A hollow stepper rotor turns a nut, and the lead screw moves in and out through its middle. This piece carries everything that turns. Positions are from the motor's mounting face, positive to the rear.

- Nut: 6.25 mm across, 11.5 mm long, front at -4.5 mm. An M1.6 x 2 set screw locks it at 5.5 mm, in a notch whose floor is 2.75 mm off the axis.
- Bearings: 8 mm bore, at 0.5 to 4 mm and 22.5 to 26 mm.
- Rotor set with an axial magnet: 8.2 mm bore, from 7 to 19 mm, pushed on from the rear.
- Loose spacer between rotor set and rear bearing.
- Lead screw: 3.5 mm across; its tail reaches 26 mm.
- Encoder magnet: 6 x 2.5 mm, rear face at 29.75 mm.
- 44 N to the rear, 14 mN m, up to 300 rpm.
- Must not short the magnet's flux.
- 1,500 a year.

A steel journal would carry the magnet's flux straight past the rotor's teeth, so this one is brass. C360 also cuts cleanly where the wall is thin. All outside seats and the magnet's pocket are turned in one chucking, because they have to run true to each other.

Both bearing seats are 8.005 mm. The rotor set's seat is 8.22 mm, a light press. The set therefore slides freely over the rear bearing's seat and grips only where it belongs. A shoulder 9.6 mm across, from 4 to 7 mm, stops the front bearing on one side and the rotor on the other.

The nut's pocket is 6.3 mm across, which leaves only 0.8 mm of wall at the front end. The set screw therefore goes through the shoulder, where 1.65 mm of brass can take a thread. Behind the nut a 4 mm bore clears the screw. The magnet sits in a pocket at the rear, 1.25 mm beyond the screw's tail.

The model, in CadQuery:

```python
"""Rotor journal, built along Z: z = 0 is its front end, 4.5 mm ahead of the motor's mounting face, and +Z points to the rear."""

import cadquery as cq

EDGE = 0.3
LEAD_IN = 0.4
SLIP = 0.05
PRESS = 0.02
PILOT_L = 2
FRONT_BELL_L, STACK_L, REAR_BELL_L = 7, 12, 8
MOTOR_L = FRONT_BELL_L + STACK_L + REAR_BELL_L
LIP_T = 1
BEARING_BORE = 8
BEARING_W = 3.5
BEARING_SEAT_D = BEARING_BORE + 0.005  # k5
PRELOAD_GAP = 1.5
CUP_BORE = 8.2  # passes clear over the rear bearing seat
SHOULDER_D, JOURNAL_BORE, JOURNAL_END_D = 9.6, 4, 7.9
NUT_D = 6.3
NUT_L = 11.5
NUT_LOCK_AT = 10
BASE_L = 6.5
BOARD_T = 1
SENSE_MAGNET_D, SENSE_MAGNET_T, SENSE_GAP, CHIP_T = 6, 2.5, 1, 1.75  # on the axis, facing an MT6701 in SO-8
JOURNAL_X = -4.5
WAVE_X = LIP_T - PILOT_L
FRONT_BEARING_X = WAVE_X + PRELOAD_GAP
STACK_X = FRONT_BELL_L
REAR_BELL_X = STACK_X + STACK_L
REAR_BEARING_X = MOTOR_L - LIP_T - BEARING_W
TAIL_X = REAR_BEARING_X + BEARING_W + 0.4
BOARD_X = MOTOR_L + BASE_L - BOARD_T
JOURNAL_END_X = BOARD_X - CHIP_T - SENSE_GAP
JOURNAL_L = JOURNAL_END_X - JOURNAL_X


JOURNAL = [(d / 2, x - JOURNAL_X) for d, x in (
    (JOURNAL_END_D - EDGE, JOURNAL_X), (JOURNAL_END_D, JOURNAL_X + EDGE / 2), (JOURNAL_END_D, FRONT_BEARING_X - EDGE), (BEARING_SEAT_D, FRONT_BEARING_X - EDGE),
    (BEARING_SEAT_D, FRONT_BEARING_X + BEARING_W), (SHOULDER_D, FRONT_BEARING_X + BEARING_W), (SHOULDER_D, STACK_X),
    (CUP_BORE + PRESS, STACK_X), (CUP_BORE + PRESS, REAR_BELL_X - LEAD_IN), (BEARING_SEAT_D, REAR_BELL_X), (BEARING_SEAT_D, TAIL_X - EDGE),
    (JOURNAL_END_D, TAIL_X), (JOURNAL_END_D, JOURNAL_END_X - EDGE), (JOURNAL_END_D - 2 * EDGE, JOURNAL_END_X))]

journal = (
    cq.Workplane("XZ")
    .polyline([(0, 0), *JOURNAL, (0, JOURNAL_L)])
    .close()
    .revolve(360, (0, 0), (0, 1))
    .faces(">Z").workplane()
    .hole(JOURNAL_BORE)
    .faces("<Z").workplane()
    .hole(NUT_D, NUT_L)
    .faces(">Z").workplane()
    .hole(SENSE_MAGNET_D + SLIP, SENSE_MAGNET_T)
)
journal = journal.faces("<Z").edges(cq.selectors.RadiusNthSelector(0)).chamfer(EDGE)
journal = journal.faces(">Z").edges(cq.selectors.RadiusNthSelector(0)).chamfer(EDGE)

nut_lock = cq.Workplane("XZ", origin=(0, 0, NUT_LOCK_AT)).circle(1.6 / 2).extrude(-SHOULDER_D / 2)
journal = journal.cut(nut_lock)

result = journal
```
